An upright side frame ties a robot's tank shelf to its hinged top and carries the outer shells. Datum: front post for y, rearward; x outward from the midline; z from the floor.

- Shelf top at z 225: M6 screws at x 180, y 0, 68 and 236; M5 at x 178, y -155.
- The tanks reach x 186. Cables run outside the frame. The main loom sits in a 24 mm clip at y -30, z 237, which snaps into a 4.8 mm hole, and turns inward to the electronics near y -145, z 284. The leads to lid and rear camera come round the frame's rear edge near z 440 and 355.
- A hinge rail lies outside, inner face at x 194, with M5 screws at y 171 and 196, z 586. Half of a 100 N handle pull arrives there.
- Front and rear shells hang on 5.5 mm spacers at x 177: y -184, z 285; y 270, z 255; y 224, z 535. The front shell is screwed at y -158, z 505.
- The side panel hangs on spacers with 8 mm heads at y 55 and 175, z 330, and is screwed at z 552.
- An electronics plate fixes at x 177, y -160, z 476.
- 2,000 a year.

All these points lie on or just inside one upright plane, so the frame is a single 2 mm aluminium sheet, laser-cut and bent. It stands from x 192 to 194, which leaves 6 mm to the tanks. Feet and shell tabs all turn inward, so no flange stands in the looms' way. But the main loom turns in through the lower front window, a few millimetres from its front edge, and the leads to lid and rear camera pass as near to the frame's rear edge. Bare, these edges could chafe through a live lead, so they get notched nylon edge trim for 2 mm sheet, which bends round the window's 14 mm corners. One length goes round that window, with its two ends stopping either side of the loom clip, whose foot comes within 1 mm of the window's lower edge; there the clip itself holds the loom 3 mm off the sheet. Another covers the rear edge from z 340 to 480. The trim may stand at most 2 mm proud of each face, which leaves 4 mm to the tanks. Both lengths go on before the cables are laid.

Four large windows lighten it. The column nearest the hinge rail, behind the upper rear window, is 28 mm wide. If it alone took the 50 N over the window's 180 mm, bending would be 50 x 90 / 261 = 17 MPa, far below yield.

The tabs' slots are open at the top, so front and rear shells drop in from above. Keyholes take the side panel: its screw heads enter 9 mm up and then settle. One screw at the front and two at the side lock the front shell and the side panel.

Two clinch nuts take the hinge rail's screws, so these are driven from outside with no nut to hold within.

The part in CadQuery (millimetres):

```python
"""Right frame, mirrored from the left one. x points to the robot's left here, so the finished part lies at negative x; y and z are the brief's."""

import math
import cadquery as cq

T2, T3, T5 = 2, 3, 5  # sheet; each bends at a radius of its thickness
CHASSIS_Z = 160
POST_H = 57
CHASSIS_TOP = CHASSIS_Z + T3
SHELF_Z = CHASSIS_TOP + POST_H
SHELF_TOP = SHELF_Z + T5
FRAME_X, FRAME_TOP = 192, 598  # inner face and top of the side frames
POST_X = 180
POST_Y = (0, 68, 236)
FRONT_TABS, REAR_TABS, TAB_X = ((-184, 285), (-158, 505)), ((270, 255), (224, 535)), 177  # y of the inner face, z
PANEL_Y, PANEL_Z, BOARD_BAR_Z = (55, 175), (330, 552), 476
HOOK_SHOULDER = 5.5
HOOK_HEAD = 8
HOOK_LIFT = 9
CLIP_HOLE = 4.8
TRUNK_CLIP = (-30, 237)
RAIL_Z = (570, 602)  # the steel rail that ties the frames and carries the hinges
RAIL_BEND_Y = 214
RAIL_SCREW_Y = (171, 196)
FRAME_SCREW = (178, -155)
CLINCH_HOLE = 6.4
DOWN, RIGHT, BACK, FRONT = (0, 0, -1), (-1, 0, 0), (0, 1, 0), (0, -1, 0)


def flange(start, end, out, length):
    """A right-angle bend and its leg, on a sheet's edge. start, end: that edge on the inner face; the leg's tip lies a length inward from it."""
    start, end, out = cq.Vector(start), cq.Vector(end), cq.Vector(out)
    t, mid = T2, math.sqrt(0.5)
    plane = cq.Plane((start + end) * 0.5, out, out.cross(cq.Vector(RIGHT)))
    return (
        cq.Workplane(plane)
        .moveTo(0, 0)
        .lineTo(0, -t)
        .threePointArc((2 * t * mid, t - 2 * t * mid), (2 * t, t))
        .lineTo(2 * t, length)
        .lineTo(t, length)
        .lineTo(t, t)
        .threePointArc((t * mid, t - t * mid), (0, 0))
        .close()
        .extrude((end - start).Length / 2, both=True)
    )


def outline(points, radius):
    """A flat outline with rounded corners, as thick as the sheet."""
    return (
        cq.Workplane("YZ", origin=(FRAME_X, 0, 0))
        .polyline(points)
        .close()
        .extrude(T2)
        .edges("|X")
        .fillet(radius)
    )


def make_left_frame():
    """Edge trim guards the cables at the first window, except beside the loom clip, and on the rear edge from z 340 to 480."""
    low, top, rail = SHELF_TOP + 2 * T2, FRAME_TOP, RAIL_BEND_Y - 8
    front_low, front_high = (y + T2 for y, _ in FRONT_TABS)
    rear_low, rear_high = (y - T2 for y, _ in REAR_TABS)
    slot = HOOK_SHOULDER + 0.5

    frame = outline([
        (front_low + 14, 259), (front_low + 14, low), (rear_low, low), (rear_low, 276),
        (rear_high, 335), (rail, 385), (rail, 480), (rear_high, 512),
        (rear_high, 556), (rail, RAIL_Z[0] - 4), (rail, top), (-100, top),
        (front_high, 528), (front_high, 440), (front_low, 310), (front_low, 268),
    ], 4)
    for window in (
        [(-142, 243), (25, 243), (25, 380), (-125, 380), (-166, 302), (-166, 272)],
        [(-125, 410), (25, 410), (25, 560), (-90, 560), (-125, 510)],
        [(80, 355), (178, 355), (178, 535), (80, 535)],
        [(60, 243), (200, 243), (200, 300), (60, 300)],
    ):
        frame = frame.cut(outline(window, 14))

    # clip holes, clinch nuts and keyholes in the sheet
    sheet = cq.Workplane("YZ", origin=(FRAME_X, 0, 0))
    clips = [TRUNK_CLIP] + [(y, PANEL_Z[1]) for y in PANEL_Y]
    nuts = [(y, sum(RAIL_Z) / 2) for y in RAIL_SCREW_Y]
    frame = (
        frame
        .cut(sheet.pushPoints(clips).circle(CLIP_HOLE / 2).extrude(T2))
        .cut(sheet.pushPoints(nuts).circle(CLINCH_HOLE / 2).extrude(T2))
        .cut(sheet.pushPoints([(y, PANEL_Z[0] + HOOK_LIFT / 2 + 0.25) for y in PANEL_Y])
             .slot2D(HOOK_LIFT + slot, slot, 90).extrude(T2))
        .cut(sheet.pushPoints([(y, PANEL_Z[0] + HOOK_LIFT) for y in PANEL_Y])
             .circle((HOOK_HEAD + 1) / 2).extrude(T2))
    )

    # front and rear tabs; the upper front one also carries the board bar
    for y, bottom, tip, way in (
        (front_low, FRONT_TABS[0][1] - 14, FRONT_TABS[0][1] + 14, FRONT),
        (front_high, BOARD_BAR_Z - 12, FRONT_TABS[1][1] + 14, FRONT),
        (rear_low, REAR_TABS[0][1] - 14, REAR_TABS[0][1] + 14, BACK),
        (rear_high, REAR_TABS[1][1] - 14, REAR_TABS[1][1] + 14, BACK),
    ):
        frame = frame.union(flange((FRAME_X, y, bottom), (FRAME_X, y, tip), way, 25))

    # feet
    for y, half in (*((y, 13) for y in POST_Y), (FRAME_SCREW[1], 9)):
        frame = frame.union(flange((FRAME_X, y - half, low), (FRAME_X, y + half, low), DOWN, 23))

    feet = cq.Workplane("XY", origin=(0, 0, SHELF_TOP))
    frame = (
        frame
        .cut(feet.pushPoints([(POST_X, y) for y in POST_Y]).circle(6.6 / 2).extrude(T2))
        .cut(feet.pushPoints([FRAME_SCREW]).circle(5.5 / 2).extrude(T2))
    )

    upper_tab = cq.Workplane("XZ", origin=(0, FRONT_TABS[1][0], 0))
    frame = (
        frame
        .cut(upper_tab.pushPoints([(TAB_X, BOARD_BAR_Z)]).circle(5.5 / 2).extrude(T2))
        .cut(upper_tab.pushPoints([(TAB_X, FRONT_TABS[1][1])]).circle(CLIP_HOLE / 2).extrude(T2))
    )

    # hook slots, open at the top of their tabs
    for (y, z), depth in ((FRONT_TABS[0], T2), (REAR_TABS[0], -T2), (REAR_TABS[1], -T2)):
        frame = frame.cut(
            cq.Workplane("XZ", origin=(0, y, 0))
            .pushPoints([(TAB_X, z + 16 / 2 + 0.25)])
            .slot2D(16 + slot, slot, 90)
            .extrude(depth)
        )
    return frame


part = make_left_frame()

result = part.mirror("YZ")
```
